This rocker switches one breaker pole's contacts. Positions are (forward, up) from its pivot, contacts closed; heights are from the pole's outer side.

- Bearing: 7.1 mm bore, height 3.6 to 8.3, its upper side continuing to 16. A 4.2 mm trip shaft runs through, untouched.
- Contact arm: height 10 to 13, pin at (-10, -4), 54 N up.
- Catch: height 16.2 to 19.2, pin at (11.7, -2.3), 45 N up. Its 2.2 mm peg swings 61° at 7 mm from the pin, from 4.5° to 65.6° behind straight down as seen from the carrier, and needs end stops.
- Pin shanks: 2 mm, knurled, 5.7 mm long.
- Trip lever: height 16.2 to 19.2; drive its 5.2 mm slot at the arm pin.
- Flag: drive its 1.85 mm slot, below height 9, at the catch pin.
- Window: 2.5 mm high, 12 below the pivot, inner face 14.2 forward, open to the inside from height 2 to 8; show in it when closed.

Opening turns it 17.5°, front down, onto a case stop, whose 2 mm face runs from (3.1, -13.2) to (4.2, -14.9) and stands up to height 16. Arcs burn nearby. 400,000 yearly.

Arm and catch lie in different layers, so the carrier is a plate between them, at height 13.2 to 16.

The pivot carries 54 + 45 = 99 N. A 7 mm trunnion, 9.5 mm long below the plate, takes this into the case. Its bore is 4.6 mm, so the trip shaft passes free of this load.

A 2.8 mm plate is too thin to hold a pin 5.7 mm long. Each pin therefore gets a 4.6 mm boss on the side away from its moving part. The arm pin's boss also drives the trip lever's slot, and the catch pin's boss ends in a 1.7 mm stud for the flag.

A curved slot, 2.8 mm wide, stops the catch's peg at both ends. A fin 3 mm high stands behind the window when closed. The plate's lower edge is flat and lands on the stop.

PBT-GF30 V0, injection moulded, keeps its size in damp air and resists flame.

The model, in CadQuery:

```python
"""Carrier."""

from math import acos, atan2, cos, degrees, radians, sin
import cadquery as cq

PITCH = 27
DRAFT = 0.5
KNURL_PRESS = 0.02
PAD = 3.6
WINDOW_Y = 44
HANDLE = cq.Vector(61.5, 31.25)
SWING = 61
PIVOT = cq.Vector(50.5, 56)
CRANK_R = 4.8
CRANK_ON = 98
LINK_EYE, CATCH_PIN, ARM_PIN = cq.Vector(10.3, -5.1), cq.Vector(11.7, -2.3), cq.Vector(-10, -4)
CARRIER_Z = 13.2
CARRIER_T = 2.8
LEVER_Z = 16.2
LEVER_T = 3.2
FLAG_TOP = 9
SHAFT_D = 4.2
TRUNNION_D = 7
BOSS_D = 4.6
POST_D = 2.2
STUD_D = 1.7
PIN_L, PIN_SHOULDER, SHANK_D, SLOT_PLAY = 9, 3.3, 2, 0.3
OPEN = -17.5


def turned(point, angle):
    p, a = cq.Vector(point), radians(angle)
    return cq.Vector(p.x * cos(a) - p.y * sin(a), p.x * sin(a) + p.y * cos(a))


def bearing(vector):
    return degrees(atan2(vector.y, vector.x))


def knee(a, length_a, b, length_b):
    """Where two bars that are pinned at a and b meet."""
    span = (b - a).Length
    return a + turned((length_a, 0), bearing(b - a) - degrees(acos((length_a**2 + span**2 - length_b**2) / (2 * length_a * span))))


def crank_at(handle):
    return HANDLE + turned((CRANK_R, 0), CRANK_ON - SWING + handle)


def eye_at(handle):
    """The catch's eye as seen from its pin, while the carrier lies on its stop."""
    return knee(CATCH_OPEN, (LINK_EYE - CATCH_PIN).Length, crank_at(handle), LINK_L) - CATCH_OPEN


def catch_at(handle):
    return bearing(turned(eye_at(handle), -bearing(eye_at(0))))


CATCH_OPEN = PIVOT + turned(CATCH_PIN, OPEN)
LINK_L = (PIVOT + LINK_EYE - crank_at(SWING)).Length
LATCHED, COLLAPSE = bearing(LINK_EYE - CATCH_PIN) + OPEN - bearing(eye_at(0)), catch_at(SWING)
STOP_EDGE = (3, -8.5), (10, -14.2)  # of the carrier


def level(z):
    return cq.Workplane("XY", origin=(0, 0, z))


def bar(end, width):
    """A plate-thick bar from the pivot to a pin."""
    return (
        level(CARRIER_Z)
        .pushPoints([end * 0.5])
        .slot2D(end.Length + width, width, bearing(end))
        .extrude(CARRIER_T)
    )


PEG = turned((7, 0), -104)  # under the catch; a slot in the carrier ends its swing both ways


def stop_slot(centre, peg, d, start, swing):
    """A curved slot whose sides clear a peg, and whose ends stop it after this swing."""
    short = degrees((SLOT_PLAY - 0.02) / peg.Length)
    first = bearing(peg) + start + short
    last = first + swing - 2 * short
    middle = (first + last) / 2
    r, half = peg.Length, d / 2 + SLOT_PLAY

    def at(x, y, angle):
        return centre + turned((x, y), angle)

    begin = at(r + half, 0, first)
    return (
        level(CARRIER_Z)
        .moveTo(begin.x, begin.y)
        .threePointArc(at(r + half, 0, middle), at(r + half, 0, last))
        .threePointArc(at(r, half, last), at(r - half, 0, last))
        .threePointArc(at(r - half, 0, middle), at(r - half, 0, first))
        .threePointArc(at(r, -half, first), begin)
        .close()
        .extrude(CARRIER_T)
    )


fin, top = cq.Vector(11.5, WINDOW_Y - PIVOT.y), CARRIER_Z + CARRIER_T

web = (
    level(CARRIER_Z)
    .polyline([(2, -2), (13.4, CATCH_PIN.y), (13.8, -9), (13, STOP_EDGE[1][1]), STOP_EDGE[1], STOP_EDGE[0]])
    .close()
    .extrude(CARRIER_T)
)
for (x, y), radius in [((13, STOP_EDGE[1][1]), 0.6), (STOP_EDGE[1], 1), (STOP_EDGE[0], 1)]:
    corner = cq.selectors.NearestToPointSelector((x, y, CARRIER_Z + CARRIER_T / 2))
    web = web.edges("|Z").edges(corner).fillet(radius)

carrier = (
    level(CARRIER_Z)
    .circle(TRUNNION_D / 2)
    .extrude(CARRIER_T)
    .union(level(CARRIER_Z).center(-2, -3.8).rect(12, 3.6).extrude(CARRIER_T))
    .union(bar(ARM_PIN, BOSS_D + 1))
    .union(bar(CATCH_PIN, BOSS_D))
    .union(web)
    .cut(stop_slot(CATCH_PIN, PEG, POST_D, COLLAPSE - LATCHED, -COLLAPSE))
)

# Walls over 3 high get draft: a rib narrows toward its tip, a pocket widens. Only the pins' holes stay straight.
trunnion = level(CARRIER_Z).circle(TRUNNION_D / 2).extrude(PAD + 0.1 - CARRIER_Z, taper=DRAFT)
flag_fin = (  # shows in the window when closed
    level(CARRIER_Z)
    .center(fin.x, fin.y - 0.3)
    .rect(1.4, 3)
    .extrude(PAD + 0.4 - CARRIER_Z, taper=DRAFT)
)
catch_boss = (
    level(CARRIER_Z)
    .pushPoints([CATCH_PIN])
    .circle(BOSS_D / 2)
    .extrude(FLAG_TOP + 0.2 - CARRIER_Z, taper=DRAFT)
)
stud = level(FLAG_TOP - 2.8).pushPoints([CATCH_PIN]).circle(STUD_D / 2).extrude(3)  # drives the flag
arm_boss = (
    level(top)
    .pushPoints([ARM_PIN])
    .circle(BOSS_D / 2)
    .extrude(LEVER_Z + LEVER_T - 0.2 - top, taper=DRAFT)
)
carrier = carrier.union(trunnion).union(flag_fin).union(catch_boss).union(stud).union(arm_boss)

# the trip lever's shaft passes free, and bears in the shell
carrier = carrier.cut(level(CARRIER_Z).circle(SHAFT_D / 2 + 0.2).extrude(PITCH - CARRIER_Z))
carrier = carrier.cut(level(CARRIER_Z).circle(SHAFT_D / 2 + 0.2).extrude(-CARRIER_Z, taper=-DRAFT))

pin_floor = top + PIN_SHOULDER - PIN_L - 0.2
carrier = carrier.cut(
    level(pin_floor)
    .pushPoints([ARM_PIN, CATCH_PIN])
    .circle((SHANK_D - KNURL_PRESS) / 2)
    .extrude(PITCH - pin_floor)
)

result = carrier
```
